Please design the side bearing for the pivots of a parallelogram arm. Each pivot is a steel boss that rocks ±26.4° on a fixed 30 mm pin, between two flat steel plates. At one of the arm's four pivots the pin passes through 38 mm holes in the plates, which leave it free to be set.

In each end of the boss is a recess of 50.05 mm diameter, 1 mm deep. From the floor of the recess to the plate there are 4.0 mm. The arm should have about 0.3 mm of play at each side, no more, because play shows at the gripper. Side thrust reaches about 500 N when the arm is pushed or its forearm hangs out to one side.

The part must stay in place while the boss is lowered between the plates. Workshops are dusty, and nobody will grease these faces. 960 a year.

A ring 3.7 mm thick fills the 4.0 mm and leaves the 0.3 mm of play. Its 50 mm outside sits in the recess with 0.05 mm to spare, where it is bonded, so it cannot fall out during assembly. The bore is 30.2 mm: it clears the pin, which should run only on its own bearings.

With 1 mm sunk, 2.7 mm stand out, so the bronze meets the plate and the steel boss never does.

The rubbing face measures 1,172 mm² between its chamfers, and 500 N on it make 0.4 MPa. Over a 38 mm hole 782 mm² of it still bear, at 0.64 MPa. At these pressures, and with slow rocking, phosphor bronze can run on steel without regular grease. Rings are turned from hollow bar and parted off, with 0.3 mm chamfers on all edges; the outer ones lead them into the recess.

CAD program (build123d, mm):

```python
"""Thrust washer."""

from collections import namedtuple
from build123d import *

PIN_D = 30
WASHER_D = 50
WASHER_T = 4
END_PLAY = 0.3
Turned = namedtuple("Turned", "outside inside grooves threads edge ring_grooves", defaults=((), (), 0.5, ()))


def steps(z, *rows):
    """A stepped profile as (diameter, z), from z upward; each row is a diameter and the height at which it ends."""
    points = []
    for d, top in rows:
        points += [(d, z), (d, top)]
        z = top
    return points


def contour(shape):
    """Half section of a turned piece as (radius, z), with a lead-in chamfer on each square outer corner."""
    ring = [Vector(d / 2, z) for d, z in (*shape.outside, *reversed(shape.inside))]
    points = []
    for before, here, after in zip(ring[-1:] + ring, ring, ring[1:] + ring[:1]):
        back, on = before - here, after - here
        size = min(shape.edge, 0.4 * back.length, 0.4 * on.length)
        if here.X > 0 and size > 0.1 and on.normalized().cross(back.normalized()).Z > 0.99:
            points += [here + back.normalized() * size, here + on.normalized() * size]
        else:
            points.append(here)
    return [(p.X, p.Y) for p in points]


def turn(shape):
    """Revolves a turned piece about z and sinks its grooves."""
    with BuildSketch(Plane.XZ) as section:
        Polygon(*contour(shape), align=None)
        for d, low, high in shape.grooves:
            with Locations((d / 2, low)):
                Rectangle(10, high - low, align=Align.MIN, mode=Mode.SUBTRACT)
        for d, low, high in shape.ring_grooves:
            with Locations((0, low)):
                Rectangle(d / 2, high - low, align=Align.MIN, mode=Mode.SUBTRACT)
    revolve(section.sketch, Axis.Z)


def ring_of(outside, bore, height, edge=0.5):
    return Turned(steps(0, (outside, height)), steps(0, (bore, height)), edge=edge)


THRUST_WASHER = ring_of(WASHER_D, PIN_D + 0.2, WASHER_T - END_PLAY, 0.3)

with BuildPart() as washer:
    turn(THRUST_WASHER)

result = washer.part
```
